The avionics in a drone's nose sit in a moulded tub; this is its removable lid. Datum: the middle of the tub's rear edge, at rim height, x forwards.

- Rim: half-widths 158 mm at x 0, 182 mm at x 195 and 66 mm at x 262, with straight edges between.
- Foam gasket on the rim, 5 mm free, to be squeezed to 3.5 mm.
- Two posts end at x 105.5, 76 mm to each side, 89 mm above the rim; their tops lean 5 degrees forwards and take M4 screws, each with a rubber sealing washer under its head.
- Satellite antennas inside reach 38 mm above the rim and must see the sky through the hood.
- A compass inside, 24 mm across, stands on the centreline at x 175 and reaches 54 mm above the rim.
- A tank stands 11 mm behind the rear edge.
- Sun, rain and spray; IP54 for the closed bay.
- 300 a year.

The antennas rule out metal and carbon, and the sun rules out plain ABS. ASA keeps its colour outdoors and lets radio through. At 300 a year I vacuum-form it over a raised tool, which costs a fraction of an injection mould this size.

Forming decides the shape. Every wall leans inwards so that the hood lifts off the tool: only 5 degrees at the rear, where the tank is close, and 14 to 33 degrees elsewhere. Outside edges have a 5 mm radius, so that the sheet does not tear or thin too much. The wall is 1.8 mm.

The top is flat over the posts and leans with them, so the screws clamp it squarely through two 4.5 mm holes, which their washers seal. The lower edge is trimmed level, 3.5 mm above the rim, and presses into the foam. No flange is needed.

The part in build123d (millimetres):

```python
"""Nose hood. x runs forwards and z up; the brief's datum, the middle of the tub's rear edge at rim height, is at (220, 0, 590)."""

from build123d import *

ADD, CUT = Mode.ADD, Mode.SUBTRACT
SIDES = (1, -1)
CLEAR = {3: 3.4, 4: 4.5, 5: 5.5, 6: 6.6}
HINGE_X = 304
FRONT_Z = 525
FRONT_LEAN = 5
FRONT = Pos(HINGE_X, 0, FRONT_Z) * Rot(0, FRONT_LEAN, 0)
HALF, PLATE = 30, 3
SKIN = HALF + PLATE
SHELL_WALL = 2.5
COVER_T = 1.8
COVER_EDGE = 5
GASKET_T = 3.5
STEP_GAP = 3.5
NOSE_Z, NOSE_PLAN = 590, [(482, 0), (482, 66), (415, 182), (220, 158), (220, 0)]
TRAY_T = 3
PILLAR_LENGTH = 110
STEP_TOP = SKIN + STEP_GAP + SHELL_WALL
TRAY_Z = STEP_TOP + STEP_GAP
TRAY_TOP = TRAY_Z + TRAY_T
NOSE_PILLARS = [(8, s * 76) for s in SIDES]


def at(place, x=0, y=0, z=0):
    return (place * Pos(x, y, z)).position


def way(place, x=0, y=0, z=1):
    return at(place, x, y, z) - place.position


def sided(point, side):
    return Vector(point.X, side * point.Y, point.Z)


def rounds(d, points, z0, z1, on=Plane.XY, mode=ADD):
    with BuildSketch(on.offset(min(z0, z1)), mode=Mode.PRIVATE) as sketch:
        with Locations(*[tuple(p) for p in points]):
            Circle(d / 2)
    extrude(sketch.sketch, amount=abs(z1 - z0), mode=mode)


def holes(d, points, z0, z1, on=Plane.XY):
    rounds(d, points, z0, z1, on, CUT)


def facet(a, b, c, inside):
    normal = (Vector(b) - Vector(a)).cross(Vector(c) - Vector(a))
    return (a, normal if normal.dot(Vector(a) - Vector(inside)) > 0 else -normal)


def faceted(facets, inset=0, r=0, sides=SIDES):
    """The body within the facets and their mirror images, inset all round, with edges of radius r."""
    with BuildPart(mode=Mode.PRIVATE) as body:
        Box(3000, 3000, 3000)
        for point, normal in facets:
            for s in sides if abs(Vector(normal).normalized().Y) > 1e-6 else sides[:1]:
                out = sided(Vector(normal).normalized(), s)
                split(bisect_by=Plane(sided(Vector(point), s) - out * (inset + r), z_dir=out), keep=Keep.BOTTOM)
        if r:
            offset(amount=r, kind=Kind.ARC)
    return body.part


def walls(plan, z, leans):
    """A facet on each edge of the plan; lean is the upward part of its normal."""
    return [((*a, z), Vector(b[1] - a[1], a[0] - b[0]).normalized() + Vector(0, 0, lean)) for a, b, lean in zip(plan, plan[1:], leans)]


def level(frame, z, up=1):
    return (at(frame, z=z), way(frame) * up)


def lid_at(z, up=1):
    return ((0, 0, z), (0, 0, up))


HOOD_FACETS = walls(NOSE_PLAN, NOSE_Z + GASKET_T, (0.25, 0.65, 0.3, 0.09)) + [
    level(FRONT, TRAY_TOP + PILLAR_LENGTH + COVER_T), ((473, 0, 630), (0.375, 0, 1)), facet((473, 56, 630), (320, 92, 683), (400, 172, 612), (350, 0, 600)), lid_at(NOSE_Z - 20, -1)]
facets = HOOD_FACETS
z = NOSE_Z
frame = FRONT
screws = NOSE_PILLARS

with BuildPart() as piece:
    add(faceted(facets, 0, COVER_EDGE))
    add(faceted(facets, COVER_T, COVER_EDGE - COVER_T), mode=CUT)
    split(bisect_by=Plane.XY.offset(z + GASKET_T))
    holes(CLEAR[4], screws, 0, 200, Plane(frame))

result = piece.part
```
